Food splashes must stay out of a robot hand's gears, and this part closes the hand's housing on the side toward the wrist. Measured down from the plate it is screwed to, by 2.9 mm tapping screws that come 7 mm through at 9 mm to one side of the middle and 30 mm either way, a gear wheel reaches 6 mm down and its pinion 5.5 mm down and 36 mm out from the axis; the hand's drum, 80 mm across with a 77.3 mm mouth, ends 4 mm down and must slide over the part and seal. A 36 mm spacer turns through the middle, a foam washer of 43 mm rubs on the outer face, and the wrist's cover begins 10 mm down; 60 a year, wiped with a damp cloth.

A shallow dish fits between the gears and the wrist. At sixty a year I print it in nylon powder and paint it, which closes the pores against food.

Its floor is 2 mm thick, from 7 to 9 mm down: 1 mm below the wheel and 1 mm above the wrist's cover. The spacer passes through a 38 mm hole, whose rim the foam washer covers.

The pinion sets the inside. It reaches 36 mm out, so the bore is 73 mm. The bevel in the floor's corner ends where the pinion begins.

Outside, an 80 mm rim continues the drum's shape, and a 77 mm spigot enters its mouth. A groove with a 75 mm root takes an O-ring of 1.5 mm cord. The gap is (77.3 − 75)/2 = 1.15 mm, so the ring is squeezed by 23%. Only 1 mm of wall remains behind the groove, but the floor and the 3.5 mm thick rim next to it hold it round.

Two 7 mm bosses take the screws.

The model, in build123d:

```python
"""Hand cap. The drum slides over the O-ring on its spigot. z = 41 is the face of the plate, and the wrist lies below."""

from build123d import *

END_PLAY = 0.1
LEAD_IN = 0.4
PRINT_GAP = 0.3  # round what goes into a printed hole
WALL = 2
SEAM = 0.2
BOSS_D = 7
COVER_PILOT = 2.3
SMALL_FACE = 5
GEAR_GAP = 1
PLATE_RISE = SMALL_FACE + GEAR_GAP
SPACER_D = 36
HAND_WHEEL_Z = 35
DRUM_D = 80
DRUM_Z = (37, 94)
CAP_Z, CAP_BEVEL, CAP_SCREWS = 32, 3, [(-9, -30), (-9, 30)]
DRUM_MOUTH, CAP_BORE = 77.3, 73  # the cap's spigot plugs the drum's mouth
CAP_RING, CAP_RING_Z, CAP_GROOVE = (75, 1.5), 39, 2  # the O-ring's bore and cord, squeezed by 23%; the width of its groove
HAND_PLATE_Z = HAND_WHEEL_Z + PLATE_RISE
ON_BASE = (Align.CENTER, Align.CENTER, Align.MIN)
CUT = Mode.SUBTRACT


def disc(d, z0, z1, mode=Mode.ADD):
    with Locations((0, 0, z0)):
        Cylinder(d / 2, z1 - z0, align=ON_BASE, mode=mode)


def both(size, centre=0):
    return centre - size / 2, centre + size / 2


def lead_in(builder, *rims, size=LEAD_IN):
    """Chamfers the round edges about the z axis that are given as (diameter, z)."""
    circles = builder.edges().filter_by(GeomType.CIRCLE)
    chamfer([e for e in circles for d, z in rims if abs(2 * e.radius - d) < 0.005 and (e.arc_center - Vector(0, 0, z)).length < 0.005], size)


floor, top = CAP_Z + WALL, HAND_PLATE_Z - END_PLAY
with BuildPart() as cap:
    disc(DRUM_D, CAP_Z, DRUM_Z[0] - SEAM)
    lead_in(cap, (DRUM_D, CAP_Z), size=CAP_BEVEL)
    disc(DRUM_MOUTH - PRINT_GAP, DRUM_Z[0] - SEAM, top)
    disc(DRUM_D, *both(CAP_GROOVE, CAP_RING_Z), CUT)
    disc(CAP_RING[0], floor, top)
    disc(CAP_BORE, floor, top, CUT)
    lead_in(cap, (CAP_BORE, floor), size=CAP_BEVEL / 2)
    Hole(SPACER_D / 2 + 1)
    with Locations(*CAP_SCREWS):
        disc(BOSS_D, floor, HAND_PLATE_Z)
        disc(COVER_PILOT, CAP_Z + 1, HAND_PLATE_Z, CUT)

result = cap.part
```
